Three pockets for small books and toys are sewn side by side on a cloth panel that hangs from a bunk bed's guard; that makes 15,000 a year. The panel is 800 mm wide and 430 mm high, and its lower corners have a radius of 85 mm. The pockets' centres are 245 mm apart, the middle one on the panel's centreline, and their open tops are 190 mm below the panel's top edge. Binding tape 0.5 mm thick is folded round each pocket's whole edge, 10 mm wide on the face. The panel goes through the washing machine.

With its tape, the pocket measures 220 x 190 mm. That leaves 25 mm between neighbours for the sewing foot, and 50 mm of panel below.

The cloth itself is cut 0.5 mm smaller at the sides and bottom, and at the top, to make room for the tape's fold. It is a flat patch of 0.5 mm woven polyester, which suits thin books and small toys and can be sewn on flat, without pleats.

The lower corners have a 39.5 mm radius under the tape. Tape runs round that curve through a folder without puckering, and the outer pockets keep an even margin inside the panel's own rounded corners. The top corners stay square. A steel-rule die cuts the outline in one stroke.

CAD program (CadQuery, mm):

```python
"""Pocket. The origin is the middle of its taped top edge, 190 mm below the panel's top edge,
and halfway through the panel's 0.5 mm cloth. Z points up and the pocket's face looks to -Y."""

import cadquery as cq

CLOTH = 0.5
POCKET_W = 220
POCKET_H = 190
POCKET_R = 40
HALF = CLOTH / 2

result = (
    cq.Workplane("XZ", origin=(0, -HALF, -POCKET_H / 2))
    .rect(POCKET_W - 2 * CLOTH, POCKET_H - 2 * CLOTH)
    .extrude(CLOTH)
    .edges("|Y")
    .edges("<Z")
    .fillet(POCKET_R - CLOTH)
)
```
